Design the fixed upright bearing of a water-driven sprinkler head. Heights are from the top face of the body's socket.

1. The socket is tapped M16 x 1, and the water way opens 12 mm below its face. A 4 mm lock nut on the same thread bears on that face. PTFE tape seals the thread in the socket.
2. A hollow brass spindle with an 11.35 mm journal turns inside, guided with 0.1 to 0.3 mm of diametral clearance.
3. Water lifts the spindle. A plastic washer on its flange, 14 mm outside and 11.6 mm inside, then seals against the sleeve's foot.
4. The hub on the spindle rests on the sleeve's top, 30.5 mm up, when the water is off. A 13 mm boss hangs 8.5 mm below that face. From the hub's resting face to the washer is 43.3 mm; end play must be 0.5 to 1 mm.
5. Loads: 150 N down, and 50 N down at 85 mm from the axis.
6. Visible, outdoors, always wet. The user removes it for cleaning. 100,000 a year.

Free-cutting brass, turned from bar, runs well in water and takes a bright chrome finish. Thread, foot and bore are cut in one chucking, because the washer seals only if the foot is square to the bore.

The length of 42.5 mm leaves 0.8 mm of the 43.3 mm as end play. The bore is 11.5 mm, which gives 0.15 mm of clearance over 33.5 mm.

At the top, a recess of 13.5 x 9 mm takes the boss with 0.5 mm to spare below it, so the hub rests on the rim and not on the recess floor. The body is 17 mm across there, which leaves a wall of 1.75 mm.

The thread's root is the weakest section: 4,250 N mm / 200 mm³ is 21 MPa. The thread runs past the socket far enough for the nut, and a 0.6 mm chamfer starts it.

The model, in CadQuery:

```python
"""Sleeve, upright, with z = 0 at its foot, 12 mm below the top face of the body's socket."""

import cadquery as cq

STEM_D = 16
SLEEVE_D = 17
SLEEVE_STEP = 19.5
SLEEVE_CHAMFER = 0.3
SLEEVE_L, THREAD_LEAD = 42.5, 0.6  # its thread fills the socket down to the passage
BORE_D = 11.5
RECESS_D, RECESS_L = 13.5, 9

stem, body = STEM_D / 2, SLEEVE_D / 2

sleeve = (
    cq.Workplane("XZ")
    .polyline([
        (0, 0), (stem - THREAD_LEAD, 0), (stem, THREAD_LEAD), (stem, SLEEVE_STEP), (body, SLEEVE_STEP + body - stem),
        (body, SLEEVE_L - SLEEVE_CHAMFER), (body - SLEEVE_CHAMFER, SLEEVE_L), (0, SLEEVE_L),
    ])
    .close()
    .revolve(360, (0, 0, 0), (0, 1, 0))
    .faces(">Z")
    .workplane()
    .cboreHole(BORE_D, RECESS_D, RECESS_L)
)

result = sleeve
```
